This part holds the steering motor of a self-driving cart tug above its gears. The datum is the steering axis, with x to the left and y to the rear.

Four M6 pillars, 60 mm tall, stand at (62, ±36) and (-108, ±36). The motor weighs 1.7 kg and stands on top at x -72, shaft down, with a 30 mm pilot and four M5 on a 47 mm circle at 45°. Below, a gear of 112 mm tip diameter turns on the axis and meshes with the motor's 40 mm pinion. The mesh needs adjusting at assembly. The gear's hub, 50 mm across, comes up through your part.

An encoder reader sits on top with M3 screws at (58.3, ±14), and a cable clamp with M5 at (36, 38.5). Fingers and cables must be kept off the gears from above. The front cover is at y -66, the batteries at y 77. Peak steering torque is 70 N·m at the gear. We build 150 a year.

One flat plate can do all the jobs here: carry the motor, hold the reader and roof the gears. It measures 194 × 120 mm and so covers both gears, while its front edge stays 6 mm from the cover.

At 70 N·m the teeth push with 70 / 0.054 = 1,300 N, spread over four M6 pillars. I choose 6 mm S235, which also gives the reader's M3 and the clamp's M5 screws enough thread to do without nuts underneath, where the gears turn.

The mesh is set without an extra adjuster. The pillar holes are 6.6 mm, so the plate can shift 0.3 mm each way before its screws are tightened. The motor's pilot hole is 30.2 mm, and its position on the plate stays fixed. The 54 mm centre hole leaves 2 mm round the gear's hub.

The outline and holes are laser-cut, except the reader's two: an M3 thread needs a 2.5 mm core, too narrow for the laser in 6 mm plate, so these are drilled. They and the clamp's M5 hole are tapped, and the plate is zinc plated with its threads masked.

The model, in CadQuery:

```python
"""Motor bridge."""

import cadquery as cq

READER_REACH, READER_PITCH = 17, 28  # from an encoder reader's face to its screws, and between them
STEER_RING = (81.49, 0.6)
MODULE = 2
GEAR_TEETH = 54
STEER_PINION_TEETH = 18
SERVO_X = -MODULE * (GEAR_TEETH + STEER_PINION_TEETH) / 2
BRIDGE_T = 6
BRIDGE_POSTS = [(x, s * y) for x, y in ((62, 36), (-108, 36)) for s in (1, -1)]
SERVO_CIRCLE = 47
BRIDGE_X = (-120, 74)
BRIDGE_HALF = 60
HARNESS_D = 6
BRIDGE_CLIP = (36, 50)
P_CLIP_REACH = 8.5
SIDES = (1, -1)


def reader_screws(ring):
    return [(ring[0] / 2 + ring[1] + READER_REACH, s * READER_PITCH / 2) for s in SIDES]


BRIDGE_CLIP_SCREW = (BRIDGE_CLIP[0], BRIDGE_CLIP[1] - HARNESS_D / 2 - P_CLIP_REACH)

# It carries the steering motor, the encoder's reader and the harness's clip, and roofs the gears; the play in its posts' holes sets their backlash
bridge = (
    cq.Workplane("XY", origin=(BRIDGE_X[0], 0, 0))
    .box(BRIDGE_X[1] - BRIDGE_X[0], 2 * BRIDGE_HALF, BRIDGE_T, centered=(False, True, False))
    .edges("|Z")
    .fillet(4)
    .faces(">Z")
    .workplane(origin=(0, 0, 0))
    .pushPoints([(0, 0)])
    .hole(54)
    .pushPoints([BRIDGE_CLIP_SCREW])
    .hole(5)
    .pushPoints([(SERVO_X, 0)])
    .hole(30.2)
    .pushPoints(BRIDGE_POSTS)
    .hole(6.6)
    .pushPoints(reader_screws(STEER_RING))
    .hole(3)
    .center(SERVO_X, 0)
    .polarArray(SERVO_CIRCLE / 2, 45, 360, 4)
    .hole(5.5)
)

result = bridge
```
